Between the two runs of a drone launcher's drive belt lies a beam that holds the front idler away from the rear drive against 1.4 kN, and carries a brake that pulls it forward with up to 2.1 kN; 40 a year, outdoors. It fits between drive plates 40 mm apart and ends 2,418 mm further forward in a socket for a 40 mm square end, with belt teeth 23 mm below its axis and the belt clamp's screw heads 26.6 mm above it. From its rear end, M5 screws cross it on the axis at 12.5 and 62.5 mm, six more hold the brake 11 mm below the axis at 90 mm pitch about a point 2,042 mm forward, and a key must reach the clamp's four screws from below, ±14 mm from the centre, at 138 and 202 mm.

A long strut with a little side load wants a closed section, and both ends ask for 40 mm. Square tube in 6063-T6 is stock, so the work is a saw cut and some drilling. It also clears the belt by 3 mm below.

The wall is 1.5 mm. Buckling is the test: I = (40⁴ − 37⁴) / 12 = 57,000 mm⁴, so a 2,418 mm strut with hinged ends buckles near 6.7 kN, almost five times the belt's pull. The weakest section is at the four access holes, with about 180 mm² left. There the brake's 2.1 kN makes 12 MPa.

Screws tightened across so thin a tube would pull its sides in. The eight cross holes are therefore 8.1 mm, to take steel spacer sleeves over the M5 screws.

The access holes are 8.5 mm and go through top and bottom, so the clamp's screws and their key pass straight up through the tube when the carriage is at home.

The part in FreeCAD (millimetres):

```python
"""Spine. Lies along y, with its axis on z = 0. Its rear end is at y = -92.5, and forward is toward -y."""

import FreeCAD as App
import Part
from FreeCAD import Vector

THROW = 1500  # driven stroke
REAR_BAR_Y = -52.5
LONG_BELT_PITCH = 8
MAIN_TEETH = 25
LONG_BELT_TEETH = 650
SHAFT_Y = REAR_BAR_Y
IDLER_Y = SHAFT_Y - (LONG_BELT_TEETH - MAIN_TEETH) * LONG_BELT_PITCH / 2
DRIVE_PLATE_X = 20
SPINE, SPINE_WALL, SPINE_Z = 2 * DRIVE_PLATE_X, 1.5, -93
SPINE_Y = (IDLER_Y + 42, SHAFT_Y - 40)
SPINE_SLEEVE = (5.3, 8)
SPINE_ACCESS = 8.5
SPINE_BOLTS_Y = (-155, -105)
MAGNET_COUNT = 24
MAGNET_PITCH = 22.5
FIN_Y = (-365, -125)
BRAKE_HALF = MAGNET_COUNT * MAGNET_PITCH / 2
BRAKE_Y = FIN_Y[0] - THROW - BRAKE_HALF
YOKE_LEG_COUNT = 6
YOKE_LEGS = [(2 * k + 1) * BRAKE_HALF / YOKE_LEG_COUNT - BRAKE_HALF for k in range(YOKE_LEG_COUNT)]
YOKE_BOLT_Z = -104
CLAMP_Y = -262.5
CLAMP_HOLES = [(x, y) for x in (-14, 14) for y in (-32, 32)]
X = Vector(1, 0, 0)
Z = Vector(0, 0, 1)

SPINE_HOLES = [(y, SPINE_Z) for y in SPINE_BOLTS_Y]
SLEEVE_HOLES = SPINE_HOLES + [(BRAKE_Y + y, YOKE_BOLT_Z) for y in YOKE_LEGS]


def square_bar(side):
    return Part.makeBox(side, SPINE_Y[1] - SPINE_Y[0], side, Vector(-side / 2, SPINE_Y[0], -side / 2))


tube = square_bar(SPINE).cut(square_bar(SPINE - 2 * SPINE_WALL))

bores = []
for y, z in SLEEVE_HOLES:
    bores.append(Part.makeCylinder((SPINE_SLEEVE[1] + 0.1) / 2, SPINE, Vector(-SPINE / 2, y, z - SPINE_Z), X))
for x, y in CLAMP_HOLES:  # the belt clamp's screws go in through these, with the carriage at home
    bores.append(Part.makeCylinder(SPINE_ACCESS / 2, SPINE, Vector(x, CLAMP_Y + y, -SPINE / 2), Z))
for bore in bores:
    tube = tube.cut(bore)

result = tube.removeSplitter()
Part.show(result)
```
